A glue robot's tool hangs on a turning shaft, whose two angular contact bearings, 32 mm outside, need a common housing on a lifting slide. Bearings, spacers and a shim form a stack 86.3 mm long, which a plate clamps from above at 90 mm over the underside. From the shaft's axis and that underside, in mm: the slide's face is 20 behind, 50 wide, with M4 threads at ±19.75, 9 and 69 up, and 4 mm pins there at 39 up, standing out 6.5; the top plate brings M4 screws at ±19 across and ±14 deep, and needs pins at ±20.5; a cable clip sits in front on an M3 screw 19.75 right, 46 up. The tool pulls 36 N down and up to 15 N sideways, 300 below the lower bearing. Build 300 a year.

The side pull on its long lever is what the bearings feel: 15 × 300/77 gives 58 N on the upper one and 73 N on the lower. Those are small loads, but any misalignment between the seats would show at the needle. Both seats are therefore one 32 mm bore, cut from the top in one pass, 86.3 mm deep. A lip 3.7 mm thick with a 27.5 mm opening is left below to carry the stack, whose top by its nominal sizes comes flush with the housing. The shim is chosen at assembly so that the stack stands a few hundredths proud, and the plate clamps it.

The block is 50 × 40 × 90 mm, cut from 50 mm bar 6061. That leaves 4 mm of wall in front and behind, and 9 mm at the sides, where the long screws to the slide pass. The wall between those screws and the bore is only 1.5 mm, and the lower screws pass right beside the lower bearing's seat, which presses on it with up to 73 N. Taken as a strip 5 mm long across the 4.5 mm screw hole, with all of that load in its middle, it sees 73 × 4.5/4 ÷ (5 × 1.5²/6) = 44 N/mm², against some 240 that 6061-T6 bears. Slip holes for the slide's pins locate the housing, and press holes on top locate the plate.

The part in FreeCAD (millimetres):

```python
"""Spindle housing."""

import FreeCAD as App
import Part
from FreeCAD import Vector

SLIDE_Z = 614
SLIDE_H = 90
HOUSING, HOUSING_SCREW_X, HOUSING_SCREW_ZS, HOUSING_DOWEL_Z = (50, 40, SLIDE_H), 19.75, (9, 69), 39
BRIDGE_Z = SLIDE_Z + SLIDE_H
BRIDGE_SCREWS = (38, 28)
BRIDGE_DOWELS = 41
HOUSING_Z, LIP = BRIDGE_Z - HOUSING[2], 4
SPINDLE_BEARING = (15, 32, 9)
SHIM = 0.3  # under the lower bearing, chosen at assembly so that the top plate clamps the outer rings
FLAT_CLIP = (11, 660)
CLEAR = {2.5: 2.9, 3: 3.4, 4: 4.5, 5: 5.5, 6: 6.6}
THREAD = {2.5: 0.45, 3: 0.5, 4: 0.7, 5: 0.8, 6: 1}
SINK_D = {3: 6.5, 4: 8, 5: 9.5, 6: 11}
DOWEL_PRESS, DOWEL_SLIP, DOWEL_IN, LEAD_IN = 3.98, 4.02, 5.5, 0.5
DOWEL_HOLE = DOWEL_IN + 0.5
UP = Vector(0, 0, 1)
BACK = Vector(0, 1, 0)
FRONT = Vector(0, -1, 0)


def half(size):
    return -size / 2, size / 2


def square(across, along, z=0):
    """Four points on a rectangle."""
    return [Vector(x, y, z) for x in half(across) for y in half(along)]


def drill(body, points, up, d, depth):
    for point in points:
        body = body.cut(Part.makeCylinder(d / 2, depth, point, -up))
    return body


def tap(body, points, up, size, depth):
    """A blind thread, with its core hole three pitches deeper."""
    body = drill(body, points, up, size, depth)
    return drill(body, points, up, size - THREAD[size], depth + 3 * THREAD[size])


def counterbore(body, points, up, size, depth, sink):
    body = drill(body, points, up, CLEAR[size], depth)
    return drill(body, points, up, SINK_D[size], sink)


def bore(body, point, up, d, depth, lead_in=LEAD_IN):
    """A seat or pilot bore with its lead-in."""
    body = drill(body, [point], up, d, depth)
    return body.cut(Part.makeCone(d / 2 + lead_in, d / 2 - 0.1, lead_in + 0.1, point, -up))


HOUSING_SPOTS = [(x, z) for x in half(2 * HOUSING_SCREW_X) for z in HOUSING_SCREW_ZS]

housing = Part.makeBox(*HOUSING, Vector(-HOUSING[0] / 2, -HOUSING[1] / 2, 0))
housing = bore(housing, Vector(0, 0, HOUSING[2]), UP, SPINDLE_BEARING[1], HOUSING[2] - LIP + SHIM)
housing = drill(housing, [Vector(0, 0, LIP)], UP, 27.5, LIP)
housing = counterbore(housing, [Vector(x, -HOUSING[1] / 2, z) for x, z in HOUSING_SPOTS], FRONT, 4, HOUSING[1], 7)
housing = drill(
    housing,
    [Vector(x, HOUSING[1] / 2, HOUSING_DOWEL_Z) for x in half(2 * HOUSING_SCREW_X)],
    BACK,
    DOWEL_SLIP,
    8,
)
housing = tap(housing, square(*BRIDGE_SCREWS, HOUSING[2]), UP, 4, 9)
housing = drill(housing, [Vector(x, 0, HOUSING[2]) for x in half(BRIDGE_DOWELS)], UP, DOWEL_PRESS, DOWEL_HOLE)
housing = tap(housing, [Vector(HOUSING_SCREW_X, -HOUSING[1] / 2, FLAT_CLIP[1] - HOUSING_Z)], FRONT, 3, 7)

result = housing
Part.show(result)
```
